- Senses the film's perforation in a camera and then frees a locking slide. Datum: a fixed post, 1.6 mm across, at the top of the ledges the part lies on. X is the way the film runs, Y is toward the film.
- Film: at Y 11.0. The holes pass 5.75 to 7.25 mm up. Sense them at X -2.6, drop in about 0.5 mm past the film's front, then follow the film for up to 1.9 mm.
- Slide: its front lug, rear face at Y -10.75, X -0.15 to +1.45, pushes toward the film and must be held until the film has moved about 0.3 mm. Its rear lug, front face at Y -5.9, X +0.45 to +1.45, later draws the part clear of the film.
- Spring: 2.6 mm coil at X +6.95, axis 0.7 mm below the ledges, fixed end at Y -10.8; 0.35 N at 8 mm long.
- A cover lies 0.65 mm above the ledges, open where the sensing end rises.
- Must not scratch film or rust.
- 200,000 a year.

Dropping into a hole and then swinging with the film are two motions, so the part has a slot, not a round hole, over the post. The slot is 1.7 mm wide, and its front end stops the drop after 1.15 mm.

I press it from 0.5 mm stainless steel, which needs no plating that could flake onto film, and tumble it to round the edges. The flat part fits the 0.65 mm gap under the cover.

A flag bends up and ends in a finger 0.8 mm high, inside the 1.5 mm band of the holes. It waits 0.6 mm short of the film's seat when drawn back.

At the other end a step overlaps the slide's front lug by 0.3 mm. With the finger in the hole, the film acts 11 mm from the post and the step lies 9.5 mm from it, so about 0.35 mm of film movement clears it. An ear lets the rear lug pull the finger out.

A tab bends down to the spring. Sitting 7 mm to the side, the spring both pushes the finger in and swings it back.

The model, in OpenSCAD:

```openscad
/* Feeler. Slotted over its post. The finger drops into the perforation and swings on with the film, which takes the step from under the slide's lug.

Drawn where it lies in the camera: the datum, on the post's axis at the top of the ledges, is at (83.55, 41, 3.75). X and Y run as in the brief, Z up. */

$fn = 96;

FILM = 52;
FINGER_X = 80.7;
FINGER_Z = [9.85, 10.65];
FINGER_CLEAR = 0.6;  // the perforation lies 0.5 to 2 from the edge of the 16 mm film
FINGER_R = 0.2;
METER_SPRINGS = [[78.2, 90.5], [30.2, 38.2]];
FEELER_POST = [83.55, 41];
FEELER_Z = 3.8;
FEELER_T = 0.5;
FEELER_R = 0.5;
FEELER_DROP = 1.15;
TRIP = [83.4, 30.4];
TRIP_STEP = 0.3;
FEELER_EAR = 35;
FLAG_Y = [42, 45];
TAB_X = [89.1, 91.9];
TAB_Z = 1.9;
eps = 0.01;

FEELER_BEND = FEELER_T + FEELER_R;
FLAG_ROOT = FINGER_X + FEELER_BEND;
TAB_ROOT = METER_SPRINGS[1][1] + FEELER_BEND;
FINGER_TIP = FILM - FINGER_CLEAR;
FEELER_BACK = [[TAB_X[1], TAB_ROOT], [TAB_X[1], 42], [85.6, 42.6], [85.6, FLAG_Y[1]], [FLAG_ROOT, FLAG_Y[1]]];
FEELER_FRONT = [
    [FLAG_ROOT, FLAG_Y[0]], [FLAG_ROOT, TRIP[1] - 1], [TRIP[0], TRIP[1] - 1], TRIP,
    [TRIP[0] + TRIP_STEP, TRIP[1]], [TRIP[0] + TRIP_STEP, FEELER_EAR - 1.4],
    [85.6, FEELER_EAR - 1.4], [85.6, FEELER_EAR], [TRIP[0] + TRIP_STEP, FEELER_EAR],
    [TRIP[0] + TRIP_STEP, 37.8], [87.5, TAB_ROOT], [TAB_X[0], TAB_ROOT]
];
FLAG = concat(
    [[FLAG_Y[1], 9.2], [FINGER_TIP - 1.3, FINGER_Z[0]]],
    arc([FINGER_TIP - FINGER_R, FINGER_Z[0] + FINGER_R], FINGER_R, -90, 0),
    arc([FINGER_TIP - FINGER_R, FINGER_Z[1] - FINGER_R], FINGER_R, 0, 90),
    [[FINGER_TIP - 1.3, FINGER_Z[1]], [FLAG_Y[0], 11.6]]
);

// Points of a quarter arc, from angle a to angle b.
function arc(centre, r, a, b) =
    let (n = $fn / 4)
    [for (i = [0 : n]) let (t = a + (b - a) * i / n) centre + r * [cos(t), sin(t)]];

// Its front end stops the finger's drop.
module feeler_slot() {
    front = FEELER_POST[1] + (0.35 - FEELER_DROP) / 2;
    back = FEELER_POST[1] + 0.3;
    hull()
        for (y = [2 * front - back, back])
            translate([FEELER_POST[0], y, FEELER_Z - eps])
                cylinder(d = 1.7, h = FEELER_T + 2 * eps);
}

// A strip bent out of the plate at its root, up (side 1) or down (side -1) to the end height.
module bend(root, outer, side, end, width) {
    inner = outer + side * FEELER_T;
    straight = outer + side * FEELER_BEND;
    flat = 180 + side * 90;
    linear_extrude(width)
        polygon(concat(
            [[root + 0.1, outer]],
            arc([root, straight], FEELER_BEND, flat, 180),
            [[root - FEELER_BEND, end], [root - FEELER_R, end]],
            arc([root, straight], FEELER_R, 180, flat),
            [[root + 0.1, inner]]
        ));
}

top = FEELER_Z + FEELER_BEND + 0.1;

module plate() {
    translate([0, 0, FEELER_Z])
        linear_extrude(FEELER_T)
            polygon(concat(FEELER_BACK, FEELER_FRONT));
}

module flag_bend() {
    translate([0, FLAG_Y[1], 0])
        rotate([90, 0, 0])
            bend(FLAG_ROOT, FEELER_Z, 1, top, FLAG_Y[1] - FLAG_Y[0]);
}

module tab() {
    translate([TAB_X[0], 0, 0])
        rotate([90, 0, 90])
            bend(TAB_ROOT, FEELER_Z + FEELER_T, -1, TAB_Z, TAB_X[1] - TAB_X[0]);
}

// Overlaps the straight end of its bend.
module flag() {
    translate([FINGER_X, 0, 0])
        rotate([90, 0, 90])
            linear_extrude(FEELER_T)
                polygon(concat([[FLAG_Y[0], top - 0.1], [FLAG_Y[1], top - 0.1]], FLAG));
}

difference() {
    union() {
        plate();
        flag_bend();
        tab();
        flag();
    }
    feeler_slot();
}
```
